Small rollers at the ends of a washing head set its distance from the glass.

Requirements:

- Axis 12 mm from the glass, on a 6 mm shoulder screw with a 10 mm shoulder, standing out from a flat plate. A screw's washer, 1 mm thick, lies on the plate and reaches to 9.2 mm from the axis.
- Up to 45 N per roller, at 0.25 m/s, in water with detergent and some grit.
- It must not scratch or mark the pane, and it gets no grease.
- It crosses sealed joints between panes.
- 800 a year.

No grease and no scratches point to a plain plastic roller without bearings. Acetal slides on the steel shoulder when wet and hardly swells.

The diameter is 24 mm, twice the axis height. At 0.25 m/s it turns 3.3 times a second, so the bore slides at 0.06 m/s. The pressure there is 45 N / (6.1 × 9.6 mm) = 0.8 MPa, a light duty for acetal.

The roller is 9.6 mm long on the 10 mm shoulder, so it stays free to turn. On the plate's side it ends in a 10 mm hub, 1.8 mm long. Only that hub can touch the plate, and the rim doesn't rub: even then it passes 0.8 mm over the screw's washer. The tread is 5.8 mm wide between two 1 mm chamfers, which keep a sharp corner off the glass. It rolls over the joints on its 24 mm round. It is turned from bar.

The part in build123d (millimetres):

```python
"""Gauge roller. Its axis is Z, and the plate's face is on z = 0."""

import math
from build123d import *

GAUGE_D = 24
CUT = Mode.SUBTRACT
PITCH = {2.5: 0.45, 3: 0.5, 4: 0.7, 5: 0.8, 6: 1, 8: 1.25, 9.73: 0.907, 20: 1.5, 25: 1.5}


def sin(degrees):
    return math.sin(math.radians(degrees))


def tan(degrees):
    return math.tan(math.radians(degrees))


def core(size, pitch=None):
    """The tap drill."""
    return round(size - (pitch or PITCH[size]), 1)


def block(x0, x1, y0, y1, z0, z1, mode=Mode.ADD):
    with Locations(((x0 + x1) / 2, (y0 + y1) / 2, (z0 + z1) / 2)):
        Box(abs(x1 - x0), abs(y1 - y0), abs(z1 - z0), mode=mode)


def cylinder(d, at, along, length):
    return Solid.make_cylinder(d / 2, length, Plane(at, z_dir=along))


def drill(bores):
    """Cuts the holes; a tapped one is at its major diameter, with the core hole three pitches deeper."""
    cores = [cylinder(core(b.d, b.tap), b.at, b.along, b.depth + 3 * b.tap) for b in bores if b.tap]
    sinks = [Solid.make_cone(b.sink / 2, b.d / 2, (b.sink - b.d) / 2, Plane(b.at, z_dir=b.along)) for b in bores if b.sink]
    for tools in ([cylinder(b.d, b.at, b.along, b.depth) for b in bores], cores, sinks):
        if tools:
            add(tools, mode=CUT)


def corner(a, b, c, radius):
    """Centre, radius and the two tangent points of the arc that rounds b."""
    u, v = (a - b).normalized(), (c - b).normalized()
    half = u.get_angle(v) / 2
    return b + (u + v).normalized() * radius / sin(half), radius, b + u * radius / tan(half), b + v * radius / tan(half)


def outline(points):
    """A face inside the corners (x, y) or (x, y, radius)."""
    spots, edges, ends = [Vector(p[0], p[1]) for p in points], [], []
    for k, p in enumerate(points):
        if len(p) > 2 and p[2]:
            centre, radius, start, end = corner(spots[k - 1], spots[k], spots[(k + 1) % len(spots)], p[2])
            edges.append(Edge.make_three_point_arc(start, centre + (spots[k] - centre).normalized() * radius, end))
            ends.append((start, end))
        else:
            ends.append((spots[k], spots[k]))
    edges += [Edge.make_line(a[1], b[0]) for a, b in zip(ends, ends[1:] + ends[:1]) if (a[1] - b[0]).length > 1e-6]
    face = Face(Wire(edges))
    return face if face.normal_at().Z > 0 else -face


def oblong(x0, x1, y0, y1, radius=0):
    return outline([(x0, y0, radius), (x1, y0, radius), (x1, y1, radius), (x0, y1, radius)])


def prism(face, z0, z1, mode=Mode.ADD, plane=Plane.XY):
    extrude(plane.offset(z0) * face, z1 - z0, dir=plane.z_dir, mode=mode)


def turned(profile, mode=Mode.ADD, at=Location()):
    """Revolves the corners (diameter, z) about Z."""
    revolve(at * (Plane.XZ * outline([(p[0] / 2, *p[1:]) for p in profile])), Axis.Z.located(at), mode=mode)


GAUGE_ROLLER = [(6.1, 9.8), (GAUGE_D - 2, 9.8), (GAUGE_D, 8.8), (GAUGE_D, 3), (GAUGE_D - 2, 2), (10, 2), (10, 0.2), (6.1, 0.2)]
profile = GAUGE_ROLLER
bores = ()
seats = ()
keyway = None

with BuildPart() as part:
    turned(profile)
    drill(bores)
    for width, z0, z1, floor in seats:
        prism(oblong(-width / 2, width / 2, z0, z1, width / 2 - 0.001), floor, 30, CUT, Plane.YZ)
    if keyway:
        block(0, keyway[1], -keyway[0] / 2, keyway[0] / 2, -200, 200, CUT)

result = part.part
```
